The outer half of the middle finger on a child's wrist-powered hand. A line curls it and an elastic opens it.

Datum: its hinge axis; x toward the tip, z out of the finger's back.
- Inner link: a tongue 5.4 mm wide between the fingertip's sides, with its belly 4.5 mm from the axis. Its shoulders, at x −4.2 beside the tongue, must stop the tip when straight.
- After 90° of curl the tongue's belly must stop it. The straight position is already bent 12° from the link.
- Hinge pin: 5 mm, 3.4 mm over its flats, split, with a 5.6 × 1.2 mm head and a barb at the other end. Neither may stand out.
- A 0.6 mm line arrives about 4 mm below the axis and pulls 17 N; a 1.4 mm elastic arrives 4 mm above. Both are tied here and can be retied.
- Tip end: 43 mm from the axis at most. Width: 15 mm at most.
- 20 a year, indoor use.

With no joint beyond this one, the nose itself is bent down 37.5°, so its pad meets the thing held. The tip ends 39 mm from the axis in a 4.6 mm radius, and the 11 mm width narrows to 8.6 mm.

A fork with a 6 mm slot straddles the tongue, which leaves cheeks of 2.5 mm. Pockets 1.3 mm deep sink the pin's head and barb. The square heel at x −4.2 meets the shoulders. The fork's lower end, at x 5.6 and z −4.7, meets the belly after 90°.

Each cord is tied round a bar, so it can be cut off and replaced. The line's bar is 2.6 by 2.2 mm across a 4 mm channel: 17 N bends it with 8.5 N mm, or 3.4 MPa. The elastic's bar lies between two windows in the back, over a pocket for the cord.

The back is flat because the part is printed on it, in PLA. Both bars then lie along the layers.

CAD program (CadQuery, mm):

```python
"""Long fingertip."""

import math
import cadquery as cq

GAP = 0.3                       # at each side of what slides or turns
SWING = 0.4                     # on the diameter of a pivot
PUSH = 0.15                     # at each side of a pin or head in its seat
PASSAGE = 2.0                   # cord passages, for lines to 1.0
FINGER_W = 11
TONGUE_W = 5.4
FORK_W = TONGUE_W + 2 * GAP
TIP_BACKS = {"short": 16.5, "medium": 21.5, "long": 23.5}     # where the flat back ends
TIP_TOP, TIP_BOTTOM, TIP_EDGE = 7.5, -4.7, 0.6
HEEL_R, HEEL_X, HEEL_EDGE = 5.5, -4.2, 0.9
FORK_END = 5.6                  # meets the link's belly at full curl
NOSE_ANGLE, NOSE_L, NOSE_R, NOSE_EDGE = 37.5, 17.3, 4.6, 3
TIP_TAPER, NOSE_W = 6, 8.6      # the sides close in from TIP_TAPER to NOSE_W at the very end
WINDOW, WINDOW_W, WINDOW_L, BAR = 5.4, 6, 2, 1.8            # the elastic's bar lies WINDOW behind the back's end
WINDOW_CORNER = 0.7
POCKET_Z = (2.4, 5.5)           # room for the elastic under its bar
CHANNEL_W, CHANNEL_TOP = 4, 1   # room for the line's knot
TIE_X, TIE_Z, TIE_BAR = 10, -2.2, (2.6, 2.2, 0.6)           # the line's bar: place, then length, height and corner
PIN_D, PIN_T = 5, 3.4           # diameter, and thickness over the flats that it is printed on
BORE = PIN_D + SWING
LEG_X, PRONG_X, PRONG_TOP = 0.75, (1.4, 2.1), 0.5
BARB_OUT = 0.35                 # beyond the shank: the barb catches by 0.6, past the play and the beads' round corners, and holds 9 N
SHORT_HEAD = (5.6, 1.2)
SINK = 1.3                      # depth of the pockets for heads and barbs
CATCH_L = 1.5


def pin_seat(width, head):
    """What a finger pin needs in a fork of this width: a pocket for its head at -y, its bore, a keyhole and a pocket for its barb at +y."""
    seat = (
        cq.Workplane("XZ", origin=(0, width / 2, 0))
        .circle(PIN_D / 2 + PUSH)
        .extrude(width)
        .intersect(cq.Workplane("XY").box(2 * BORE, width, PIN_T + SWING))
    )
    for x, z in ((LEG_X, PRONG_TOP + SWING / 2), (PRONG_X[1], -PIN_D / 2)):
        seat = seat.cut(      # the leg's shoulder and the barb's catch
            cq.Workplane("XY", origin=(x + PUSH, width / 2 - SINK - CATCH_L, z))
            .box(PIN_D, width, PIN_D, centered=False)
        )
    head_pocket = (
        cq.Workplane("XY", origin=(0, -width / 2, 0))
        .box(head[0] + 2 * PUSH, 2 * SINK, PIN_T + SWING)
    )
    barb_pocket = (
        cq.Workplane("XY", origin=(LEG_X + PUSH, width / 2 - SINK, 0))
        .box(PIN_D / 2 + BARB_OUT - LEG_X, SINK + 1, PIN_T + SWING, centered=(False, False, True))
    )
    return seat.union(head_pocket).union(barb_pocket)


back = TIP_BACKS["long"]

angle = math.radians(NOSE_ANGLE)
slope = math.tan(angle)
end_x = back + NOSE_L * math.cos(angle) - NOSE_R * math.sin(angle)      # centre of the round end
end_z = TIP_TOP - NOSE_L * math.sin(angle) - NOSE_R * math.cos(angle)

plan = (
    cq.Workplane("XY", origin=(0, 0, -20))
    .polyline([
        (-9, -FINGER_W / 2), (TIP_TAPER, -FINGER_W / 2), (end_x + 5, -NOSE_W / 2),
        (end_x + 5, NOSE_W / 2), (TIP_TAPER, FINGER_W / 2), (-9, FINGER_W / 2),
    ])
    .close()
    .extrude(40)
)

# the nose, at the fixed bend of the outermost joint
nose_back = -(NOSE_L + NOSE_R / slope)
nose_plane = cq.Plane(
    origin=(end_x, FINGER_W, end_z),
    xDir=(math.cos(angle), 0, -math.sin(angle)),
    normal=(0, -1, 0),
)
nose = (
    cq.Workplane(nose_plane)
    .moveTo(nose_back, -NOSE_R)
    .lineTo(0, -NOSE_R)
    .threePointArc((NOSE_R, 0), (0, NOSE_R))
    .lineTo(nose_back, NOSE_R)
    .close()
    .extrude(2 * FINGER_W)
    .intersect(plan)
    .edges()
    .filter(lambda e: abs(e.Center().y) > 1 and e.Center().x > back - 3 and e.Center().z < TIP_TOP)
    .fillet(NOSE_EDGE)
)

# the shank and its heel
shank = (
    cq.Workplane("XZ", origin=(0, FINGER_W, 0))
    .polyline([
        (HEEL_X, TIP_TOP - HEEL_EDGE), (HEEL_X, 0), (0, TIP_BOTTOM),
        (end_x - (TIP_BOTTOM - end_z) / slope - 2, TIP_BOTTOM),
        (end_x - (TIP_TOP - end_z) / slope + 1.5, TIP_TOP), (HEEL_X + HEEL_EDGE, TIP_TOP),
    ])
    .close()
    .extrude(2 * FINGER_W)
)
heel_flat = math.sqrt(HEEL_R**2 - TIP_BOTTOM**2)
heel = (
    cq.Workplane("XZ", origin=(0, FINGER_W, 0))
    .moveTo(-heel_flat, TIP_BOTTOM)
    .threePointArc((0, HEEL_R), (heel_flat, TIP_BOTTOM))
    .close()
    .extrude(2 * FINGER_W)
)
above = (
    cq.Workplane("XY", origin=(back, 0, TIP_TOP))
    .box(80, 2 * FINGER_W, 20, centered=(True, True, False))
)
tip = (
    nose.union(shank.union(heel).intersect(plan))
    .cut(above)
    .faces(">Z")
    .edges("not <X")
    .chamfer(TIP_EDGE)
)

# the fork, round-ended on the back
tip = tip.cut(
    cq.Workplane("XY", origin=(FORK_END + 0.3 - 10, 0, -10))
    .slot2D(20, FORK_W)
    .extrude(20)
)
tip = tip.cut(
    cq.Workplane("XY", origin=(FORK_END - 7.5, 0, POCKET_Z[1] - 7.5))
    .box(15, FORK_W, 15)
)
tip = tip.cut(pin_seat(FINGER_W, SHORT_HEAD))

# window with the elastic's bar
window = (
    cq.Workplane("XY", origin=(back - WINDOW, 0, POCKET_Z[1]))
    .rarray(BAR + WINDOW_L, 1, 2, 1)
    .rect(WINDOW_L, WINDOW_W)
    .extrude(5)
    .edges("|Z")
    .fillet(WINDOW_CORNER)
)
pocket = (
    cq.Workplane("XY", origin=(back - WINDOW, 0, POCKET_Z[0]))
    .rect(BAR + 2 * WINDOW_L, WINDOW_W)
    .extrude(POCKET_Z[1] - POCKET_Z[0])
    .edges("|Z")
    .fillet(WINDOW_CORNER)
)
passage = (
    cq.Workplane("XY", origin=(0, 0, POCKET_Z[0]))
    .box(back - WINDOW, PASSAGE + 0.4, POCKET_Z[1] - POCKET_Z[0], centered=(False, True, False))
)
tip = tip.cut(window).cut(pocket.union(passage))

# channel with the line's bar
tie_bar = (
    cq.Workplane("XY", origin=(TIE_X, 0, TIE_Z))
    .box(TIE_BAR[0], 2 * CHANNEL_W, TIE_BAR[1])
    .edges("|Y")
    .fillet(TIE_BAR[2])
)
channel = (
    cq.Workplane("XZ", origin=(0, CHANNEL_W / 2, 0))
    .polyline([
        (0, TIP_BOTTOM - 1), (TIE_X + 5, TIP_BOTTOM - 1),
        (TIE_X + 3.5, CHANNEL_TOP), (0, CHANNEL_TOP),
    ])
    .close()
    .extrude(CHANNEL_W)
    .cut(tie_bar)
)

result = tip.cut(channel)
```
